Design the sliding member that carries a roller and passes an air cylinder's push to it. All lengths run back from the roller's upright pin. The roller is 28 mm in diameter and 8 mm wide, with a 0.5 mm shim on each side; its pin is 10 mm, stepping to 8 mm below.

Two 30 mm bushes guide the part. With the roller out they cover 26.5 to 66.5 mm and 83.5 to 103.5 mm; with it back, everything lies 40 mm further forward. A fixed 5.5 mm dog from below reaches to 11.5 mm from the axis, travels from 38 to 78 mm, and must stop rotation. The cylinder's T-head pushes at 84.5 mm: 6.5 mm thick, 16 mm wide, 26 mm tall, on a 9 mm neck. It needs side float and must lift out upward.

Loads are 804 N of thrust, 200 N sideways at the pin and end blows estimated at 4 kN. Swarf is present; 300 a year.

A sliding fit with swarf about calls for a hard, ground surface, so this is C45 bar, turned, milled, induction hardened and ground to 29.96 mm.

The fork's gap is 9.1 mm: roller, two shims and 0.1 mm. Its cheeks are 22 mm wide and taper to 13 mm at the nose, which leaves the roller's tread at least 1.2 mm proud in front and to both sides. The fork is 17 mm thick over both cheeks and passes clear of the bush.

The tail ends at 96 mm, so that 12.5 mm, with its 1 mm chamfer, still lies in the rear bush with the roller out. The T-slot there runs upright. That lets the head lift out and leaves the tail's sides whole, where the side load bears. It is 18 mm wide and 7.1 mm long, giving 0.6 mm of end play, behind 4.4 mm lips. Its corners have 1.5 mm radii against the end blows.

The keyway is 5.7 mm wide, for 0.2 mm of play on the dog, and runs out into the slot.

The part in FreeCAD (millimetres):

```python
"""Plunger."""

import math
import FreeCAD as App
import Part
from FreeCAD import Vector

STROKE_OUT = 25  # how far the roller, at ROLLER_X, stands out from its rearmost place
GUIDE_D = 30
GUIDE_SCREW_X = 52  # the dog, behind the front face of the block that holds the bushes; the keyway lies underneath, off the line of the side load, and stays over 6 inside that face
DOG_D = 5.5
ROLLER_X = -11  # the roller's pin, from the same face
ROLLER_D = 28
ROLLER_W = 8
ROLLER_BORE = 10
SHIM_T = 0.5
PIN_LEAD = 0.4
PIN_HOLE = 8  # only the pin's end is pressed, up to its shoulder, into the lower cheek, which lies on a hollow anvil
PLUNGER_D = GUIDE_D - 0.04  # f7
PLUNGER_NOSE, PLUNGER_TAIL = 11, 96  # its ends, before and behind the pin
NOSE_W, FORK_W, FORK_T = 13, 22, 17
FORK_GAP, FORK_LEAD, FORK_DEPTH = ROLLER_W + 2 * SHIM_T + 0.1, 0.5, ROLLER_D / 2 + 1
SHANK_LEAD_L, SHANK_LEAD, TAIL_CHAMFER = 1, 0.3, 1  # the fork passes clear of the bush, and the hardened shoulder behind it sweeps the bore
ROOT_R = 0.5  # at the roots of the cheeks and in the keyway
KEYWAY_W, KEYWAY_DEPTH, KEYWAY_EDGE, KEYWAY_SPARE = DOG_D + 0.2, 4, 0.4, 2
KEYWAY_FROM = GUIDE_SCREW_X - ROLLER_X - STROKE_OUT - KEYWAY_SPARE
TEE_HEAD = 6.5
TEE_AF = 16
TEE_NECK_D = 9
TEE_FLOAT, TEE_END_PLAY = 1, 0.6  # room to each side, and along the axis; up and down it slides freely
TEE_ROOT_R, TSLOT_R = 1.5, 1.5  # at the roots of the neck and in the slot's corners, which stop the plunger at the end of each stroke
TSLOT_W, TSLOT_MOUTH, TSLOT_DEPTH = TEE_AF + 2 * TEE_FLOAT, TEE_NECK_D + TEE_ROOT_R + 2 * TEE_FLOAT, 11.5  # upright, so that the tail's whole sides bear in the bush
TSLOT_H = TEE_HEAD + TEE_END_PLAY
TSLOT_LIP = TSLOT_DEPTH - TSLOT_H
KEYWAY_TO = PLUNGER_TAIL - TSLOT_DEPTH + KEYWAY_SPARE  # it runs out into the T-slot
X_AXIS = Vector(1, 0, 0)


def outline(points):
    """A closed face through the points; for a piece turned about the plane's x they are (x, radius)."""
    corners = [Vector(x, y, 0) for x, y in points]
    return Part.Face(Part.makePolygon(corners + corners[:1]))


def upright(points):
    """A prism with this outline, right through the plunger from top to bottom."""
    prism = outline(points).extrude(Vector(0, 0, 2 * PLUNGER_D))
    return prism.translated(Vector(0, 0, -PLUNGER_D))


def rounded(x, y, length, width, radius):
    """An upright block with rounded corners, reaching back to x and centred on y."""
    block = Part.makeBox(length, width, 2 * PLUNGER_D, Vector(x - length, y - width / 2, -PLUNGER_D))
    return block.makeFillet(radius, [e for e in block.Edges if e.BoundBox.ZLength > PLUNGER_D])


def keyway_edge_depth():
    """How far under the shank's crest the keyway's chamfer begins."""
    r = PLUNGER_D / 2
    return r - math.sqrt(r ** 2 - (KEYWAY_W / 2) ** 2) + KEYWAY_EDGE


r, gap, length = PLUNGER_D / 2, FORK_GAP / 2, PLUNGER_NOSE + FORK_DEPTH
section = [(-PLUNGER_NOSE, 0), (-PLUNGER_NOSE, r - SHANK_LEAD), (FORK_DEPTH, r - SHANK_LEAD), (FORK_DEPTH + SHANK_LEAD_L, r),
           (PLUNGER_TAIL - TAIL_CHAMFER, r), (PLUNGER_TAIL, r - TAIL_CHAMFER), (PLUNGER_TAIL, 0)]
plunger = outline(section).revolve(Vector(0, 0, 0), X_AXIS, 360)

# drawn upright, then laid across the plunger
across = [rounded(FORK_DEPTH, side * (FORK_T + r) / 2, length + r, r, ROOT_R) for side in (-1, 1)]  # outer faces of the cheeks
across += [  # room for the roller, with its lead-in
    rounded(FORK_DEPTH, 0, length + r, FORK_GAP, ROOT_R),
    upright([(FORK_LEAD - PLUNGER_NOSE, -gap), (FORK_LEAD - PLUNGER_NOSE, gap), (-PLUNGER_NOSE, gap + FORK_LEAD), (-PLUNGER_NOSE, -gap - FORK_LEAD)]),
]
for tool in across:
    plunger = plunger.cut(tool.rotated(Vector(0, 0, 0), X_AXIS, 90))

for side in (-1, 1):  # sides of the cheeks, and their taper
    plunger = plunger.cut(rounded(FORK_DEPTH, side * (FORK_W + r) / 2, length + r, r, ROOT_R))
    plunger = plunger.cut(upright([(-PLUNGER_NOSE, side * NOSE_W / 2), (0, side * FORK_W / 2), (0, side * r), (-PLUNGER_NOSE, side * r)]))

# T-slot
plunger = plunger.cut(Part.makeBox(TSLOT_LIP, TSLOT_MOUTH, 2 * PLUNGER_D, Vector(PLUNGER_TAIL - TSLOT_LIP, -TSLOT_MOUTH / 2, -PLUNGER_D)))
plunger = plunger.cut(rounded(PLUNGER_TAIL - TSLOT_LIP, 0, TSLOT_H, TSLOT_W, TSLOT_R))

# keyway: half its cross-section, turned for the round end and drawn out for each side
half, floor = KEYWAY_W / 2, KEYWAY_DEPTH - r
edge, flare = keyway_edge_depth() - r, 2 * keyway_edge_depth()
corners = [Vector(KEYWAY_FROM, y, z) for y, z in [
    (half, floor - ROOT_R), (half, edge), (half + flare, edge - flare), (0, edge - flare), (0, floor), (half - ROOT_R, floor)]]
bend = ROOT_R * (1 - math.sqrt(0.5))
root = Part.Arc(corners[-1], Vector(KEYWAY_FROM, half - bend, floor - bend), corners[0]).toShape()
profile = Part.Face(Part.Wire(Part.makePolygon(corners).Edges + [root]))
round_end = profile.revolve(Vector(KEYWAY_FROM, 0, 0), Vector(0, 0, 1), 180)
run = profile.extrude(Vector(KEYWAY_TO - KEYWAY_FROM, 0, 0))
keyway = round_end.multiFuse([run, run.mirror(Vector(0, 0, 0), Vector(0, 1, 0))]).removeSplitter()
plunger = plunger.cut(keyway)

# the pin's holes, in the upper and the lower cheek
for tool in (
    Part.makeCylinder(ROLLER_BORE / 2, FORK_T / 2),
    Part.makeCone(ROLLER_BORE / 2, ROLLER_BORE / 2 + PIN_LEAD, PIN_LEAD, Vector(0, 0, FORK_T / 2 - PIN_LEAD)),
    Part.makeCone(PIN_HOLE / 2, PIN_HOLE / 2 + PIN_LEAD, PIN_LEAD, Vector(0, 0, -gap - PIN_LEAD)),
    Part.makeCylinder(PIN_HOLE / 2, r, Vector(0, 0, -r)),
):
    plunger = plunger.cut(tool)

result = plunger.removeSplitter()
Part.show(result)
```
